Where a pool robot's pump shaft leaves the dry box, this piece keeps the water out and the motor cool. Heights are from the motor's face: the motor has a pilot of 19 mm, 7 high, and an 8 mm shaft, which needs two lip seals of 8 x 19 x 7 mm; the plastic roof has a 40.2 mm hole with its inner collar's face at 6 and its outside at 14, sealed by an O-ring of 36 x 2.5 mm; the propeller starts at 34. The motor's screws, on a 55 mm square, go into four posts under the roof that end at 0, and are to pull everything against the collar. It must pass on about 17 W to the water and hold out 5 m of it, chlorinated; 4,000 a year.

It has to conduct heat, stand chlorine and keep the seals true to the shaft. Turned 316 does all three; plastic would insulate the motor.

A flange 60 mm across and 6.3 thick lies on the motor's face, to pick up heat over a wide area, and is clamped under the roof's collar. It stays inside the motor's screws. At 6 mm it would meet the collar just as the motor meets the posts, and a flange 0.1 mm too thin would lie loose. The extra 0.3 mm holds the motor's face that far short of the posts, so that the screws pull against the collar; a flange 0.1 mm too thin still leaves them a gap of 0.2 mm. The 40 mm neck passes the roof and ends in a cone, 26 mm across at a height of 24. The head sits 0.3 mm lower in the roof with its motor, so 9.7 mm of metal stand in the pump's stream, and 10 remain free below the propeller.

One 19 mm bore takes both the motor's pilot and the two seals. Cut with the face in one chucking, it lines the seals up with the shaft. A lip 2 mm thick at the top stops them as they are pressed in. The water pushes them the other way, toward the motor, with about 11 N at 5 m; their press fit holds that, and the pilot stands 1 mm behind them.

The O-ring's groove is 36.2 mm across at its root. In the 40.2 mm hole that leaves 2 mm for a 2.5 mm ring, a squeeze of 20%.

The model, in CadQuery:

```python
"""Pump head. It lies on the motor's face with thermal paste, holds both shaft seals, and stands out through the roof into the pump's stream."""

import cadquery as cq

PUMP_SEAL = (8, 19, 7)
HEAD_D, HEAD_T, HEAD_NECK, HEAD_CONE, HEAD_LIP = 60, 6.3, (40, 16), (26, 24), 2  # the pump head: its flange, which holds the motor 0.3 short of the posts; diameter and height of its neck and of its top
HEAD_GROOVE = (36.2, 3.4, 10.2)


def turned(points):
    """A profile of radii and heights, revolved about Z."""
    return cq.Workplane("XZ").polyline(points).close().revolve(360, (0, 0), (0, 1))


flange, neck, seat, (top_d, top) = HEAD_D / 2, HEAD_NECK[0] / 2, PUMP_SEAL[1] / 2, HEAD_CONE
root, low, high = HEAD_GROOVE[0] / 2, HEAD_GROOVE[2] - HEAD_GROOVE[1] / 2, HEAD_GROOVE[2] + HEAD_GROOVE[1] / 2

result = turned([(seat + 0.5, 0), (flange - 0.5, 0), (flange, 0.5), (flange, HEAD_T - 0.5), (flange - 0.5, HEAD_T), (neck, HEAD_T), (neck, low), (root, low), (root, high), (neck, high),
               (neck, HEAD_NECK[1]), (top_d / 2, top), (seat - 2, top), (seat - 2, top - HEAD_LIP), (seat, top - HEAD_LIP), (seat, 0.5)])
```
